Robot builders bolt an arm of up to 0.5 kg to this horn, flat against its face, with four M3 screws on a 25.5 mm circle that thread into it. It takes 1.2 N m from a servo shaft with a 25-tooth spline, 5.9 mm over the tips and 5.3 at the roots, which stands 3.8 mm above a fixed boss 12.6 mm across and has an M3 thread in its end. The face may lie up to 8 mm above that boss, the horn must be removable by hand tools and weigh no more than 6 g, and 20,000 are wanted a year.

The mass limit settles the metal: this shape holds about 1.75 cm³, which is 4.7 g in aluminium and 13.7 g in steel. 6061-T6 turns well from bar and takes a thread.

The disc is 33 mm across, which leaves 2.25 mm of metal outside each M3 hole, and 2 mm thick, about four turns of thread. A 9 mm hub below it holds the spline socket and stops 0.3 mm above the fixed boss. A 0.5 mm fillet joins hub and disc.

The socket is broached, with a groove at its floor for the chips. It is 0.005 mm tight on each flank and clear at tips and roots, so the horn pushes on and the centre screw draws it home. At 1.2 N m the flanks see under 30 MPa.

The centre screw's countersink is 6.2 mm wide and leaves 0.5 mm of plate under it. The head then lies flush and an arm sits flat.

The part in CadQuery (millimetres):

```python
"""Disc horn. Its origin lies on the hub's end."""

import math
import cadquery as cq

SPLINE_TEETH, SPLINE_D, SPLINE_ROOT = 25, 5.9, 5.3              # the standard 25-tooth servo spline
HORN_D = 33
HORN_T = 2
HORN_EDGE = 0.25
HORN_PCD, HORN_HOLES, M3, M3_CLEAR, HORN_SINK, HOLE_SINK = 25.5, 4, 3, 3.2, 6.2, 3.3
HUB_D, HUB_H, HUB_FILLET = 9, 3.5, 0.5
SOCKET_D, SOCKET_ROOT, CHIP_D, CHIP_W = 5.94, 5.4, 6.1, 0.5     # 25-tooth socket, clear at tips and roots
SOCKET_GRIP = 0.005                         # tight on each flank: a push fit, which the screw draws home


def polar(r, angle):
    return r * math.cos(angle), r * math.sin(angle)


def spline_points(major, minor, grip=0):
    """The 25-tooth serration, with a tooth on +x. Shaft and socket have the same flanks, which grip moves into the tooth."""
    pitch = 2 * math.pi / SPLINE_TEETH
    (x0, y0), (x1, y1) = polar(SPLINE_ROOT / 2, 0.4 * pitch), polar(SPLINE_D / 2, 0.1 * pitch)
    steps = [(-1, minor), (-1, major), (1, major), (1, minor)]

    def half_angle(d):
        along = (d - SPLINE_ROOT) / (SPLINE_D - SPLINE_ROOT)
        return math.atan2(y0 + along * (y1 - y0) - grip, x0 + along * (x1 - x0))

    return [polar(d / 2, k * pitch + side * half_angle(d)) for k in range(SPLINE_TEETH) for side, d in steps]


top, e = HUB_H + HORN_T, HORN_EDGE
section = [(0, 0), (HUB_D - 2 * e, 0), (HUB_D, e), (HUB_D, HUB_H), (HORN_D - 2 * e, HUB_H), (HORN_D, HUB_H + e),
           (HORN_D, top - e), (HORN_D - 2 * e, top), (0, top)]  # (diameter, z)
part = (
    cq.Workplane("XZ")
    .polyline([(d / 2, z) for d, z in section]).close()
    .revolve(360, (0, 0, 0), (0, 1, 0))
)
part = part.edges("%CIRCLE").edges(cq.selectors.RadiusNthSelector(1)).edges(">Z").fillet(HUB_FILLET)

# splined socket, its lead-in and the chip groove at its floor
socket = cq.Workplane("XY").polyline(spline_points(SOCKET_D, SOCKET_ROOT, SOCKET_GRIP)).close().extrude(HUB_H)
lead_in = cq.Solid.makeCone(CHIP_D / 2, SOCKET_ROOT / 2 - 0.1, (CHIP_D - SOCKET_ROOT) / 2 + 0.1)
groove = cq.Workplane("XY").workplane(offset=HUB_H - CHIP_W).circle(CHIP_D / 2).extrude(CHIP_W)
part = part.cut(socket).cut(cq.Workplane(obj=lead_in)).cut(groove)

result = (
    part.faces(">Z").workplane()
    .cskHole(M3_CLEAR, HORN_SINK, 90)
    .polarArray(HORN_PCD / 2, 0, 360, HORN_HOLES)
    .cskHole(M3, HOLE_SINK, 90)
)
```
